In this truck the steered wheel pushes its bearing plate upward into the frame. One part on each side must take that push and pass it to a frame column. It also supports the foot of a cross wall.

Sizes are for the right side, from the steering axis at floor level, y to the rear:

- Column: inner face at x = 175, welded. Its front edge slopes from about y = 50 to y = 75 at this height, and its rear edge is at y = 140.
- Bearing plate with its shims: top at height 418. M10 screws come up through it at x = 160, y = 30 and y = 100, and reach 18 mm beyond the shims.
- Cross wall: foot at height 448, from y = -4 to 11 and x = 149 to 174, welded on top.
- Load: up to 6 kN upward at the front screw, when the truck brakes with its wheel turned.
- 600 a year, the same part for both sides.

Between the shims and the cross wall's foot there are 30 mm. The screws are 15 mm from the column's face. A 30 mm square bar fills that height and puts the screws on its centre line, so one piece serves either side.

It runs from y = -20 to 120. The front end passes the cross wall by 16 mm, which leaves room for its weld. The rear end is 20 mm behind the last screw and still lies on the column.

The front screw is ahead of the column, so the bar works as a short cantilever. With 6 kN about 45 mm from the weld, the bending stress is 270,000/4500 = 60 MPa, low for S355.

Two M10 holes are tapped right through, which gives the screws' full 18 mm of thread. Sawing and tapping are all it needs. The plate presses against the bar through the shims, so the screws don't carry the wheel's load.

The model, in OpenSCAD:

```openscad
// Bearer. It is welded along a column and carries a foot of the cross wall. The wheel's load presses the bearing plate up against it.
//
// The origin is in the middle of the bar's section, 160 beside the steering axis and 433 above the floor; y counts from the steering axis.

$fn = 96;

BEARER = 30;
BEARER_Y = [-20, 120];
BEARER_SCREW_Y = [30, 100];

eps = 0.01;

difference() {
    translate([-BEARER / 2, BEARER_Y[0], -BEARER / 2])
        cube([BEARER, BEARER_Y[1] - BEARER_Y[0], BEARER]);
    for (y = BEARER_SCREW_Y)
        translate([0, y, 0])
            cylinder(d = 10, h = BEARER + 2 * eps, center = true);
}
```
